Two long members run down the middle of a welded vehicle frame that people stand on. This piece joins them.

- The members are 25 mm square tubes, with 90 mm between their facing sides.
- A third 25 mm square tube starts from the middle of this piece's rear face and runs rearward, square to it.
- All tops are flush and carry a 4 mm deck.
- Load: up to 1,000 N downward at the middle.
- Indoor use, wiped clean.
- Two a year.

A 90 mm length of 25 x 25 x 2 tube in stainless 304, sawn square at both ends, does the whole job.

The load is small: 1,000 N x 90 mm / 4 = 22.5 N m, about 18 MPa. Strength doesn't set the section; the joints do. At 25 mm high the tie meets both members and the rear tube over their full height, so each weld can run all round, and the deck lies flat once the beads on top are ground flush. Tube stock also avoids a special cut plate for two pieces a year.

The model, in FreeCAD:

```python
"""Middle tie."""

import FreeCAD as App
import Part
from FreeCAD import Vector

TUBE, TUBE_WALL, TUBE_R = 25, 2, 2
SPINE_X = 57.5
length = 2 * SPINE_X - TUBE
size = TUBE
wall = TUBE_WALL
bore = size - 2 * wall

tube = Part.makeBox(length, size, size, Vector(0, -size / 2, -size / 2))
long_edges = [e for e in tube.Edges if abs(e.CenterOfMass.x - length / 2) < 1e-6]
tube = tube.makeFillet(TUBE_R, long_edges)
tube = tube.cut(Part.makeBox(length + 2, bore, bore, Vector(-1, -bore / 2, -bore / 2)))

result = tube
Part.show(result)
```
